- Pivot pin through a welded fork on a grapple head.
- Datum: the fork's outer face on the locking side. The other outer face is 126.9 mm away.
- Fork plates are 7.94 mm thick, with 25 mm holes.
- Between them a tube turns through 73° on two bronze bushes. Each bears over 28 mm and ends 0.5 mm inside its plate.
- A 6.35 mm locking plate with an 18 mm hole lies on the datum face and must become one with the pin.
- The far end takes a 3 mm washer and an M20 × 1.5 lock nut, 24 mm high. Tightening it must not squeeze the fork.
- 52 kN across the pin, with grit about.
- Ten per grapple: 600 a year.

Each fork plate takes 26 kN, and the middle of the bush is 18.5 mm from the middle of the plate. That bends the pin with 0.48 kN m, about 316 MPa at 24.94 mm diameter. It calls for 42CrMo4, which also takes a hard skin where the bushes rub.

The full diameter is 127.7 mm long, 0.8 mm more than the fork is wide. The nut therefore tightens against the pin's own shoulder and leaves the fork free. The 29 mm of thread covers washer and nut, 27 mm together.

At the other end a 17.8 mm spigot, 9 mm long, passes through the locking plate and stands 2.6 mm proud for a weld.

Both ends are turned on bright bar, with centres left in them. After the locking plate is welded on with preheat, the pin is induction hardened and ground between those centres. Plain 90° cones would touch a grinder's 60° centres only at their points, so both are 60° centre holes with a pilot: 7 mm wide from a 3.15 mm centre drill in the spigot, and 4 mm wide from a 2 mm one in the threaded end.

CAD program (CadQuery, mm):

```python
"""Long pin."""

import cadquery as cq

T8 = 7.94
PIN_D = 24.94
PIN_PLAY = 0.8
PIN_THREAD = 20
PIN_THREAD_L = 29
PIN_SPIGOT_D, PIN_SPIGOT_L, PIN_DIMPLE_D, PIN_CENTRE_D = 17.8, 9, 7, 4
PIN_DIMPLE_DRILL, PIN_CENTRE_DRILL = 3.15, 2  # centre drills, by their pilots
HOOD_GAP = 111
HOOD_W = HOOD_GAP + 2 * T8


def half_section(*steps):
    """The half section of a round piece about z, from its corners as (diameter, z)."""
    return cq.Workplane("XZ").polyline([(d / 2, z) for d, z in steps]).close()


def centre_hole(mouth, pilot):
    """The corners of a 60 degree centre hole as (diameter, depth), from its mouth to the pilot's point."""
    cone = (mouth - pilot) / 2 * 3 ** 0.5
    return [(mouth, 0), (pilot, cone), (pilot, cone + 0.95 * pilot), (0, cone + 1.25 * pilot)]


width = HOOD_W

grip = width + PIN_PLAY
end = grip + PIN_THREAD_L
body = half_section(
    *[(d, depth - PIN_SPIGOT_L) for d, depth in reversed(centre_hole(PIN_DIMPLE_D, PIN_DIMPLE_DRILL))],
    (PIN_SPIGOT_D - 2, -PIN_SPIGOT_L),
    (PIN_SPIGOT_D, 1 - PIN_SPIGOT_L),
    (PIN_SPIGOT_D, 0),
    (PIN_D, 0),
    (PIN_D, grip - 0.5),
    (PIN_D - 1, grip),
    (PIN_THREAD, grip),
    (PIN_THREAD, end - 1),
    (PIN_THREAD - 2, end),
    *[(d, end - depth) for d, depth in centre_hole(PIN_CENTRE_D, PIN_CENTRE_DRILL)],
).revolve(360, (0, 0, 0), (0, 1, 0))

result = body
```
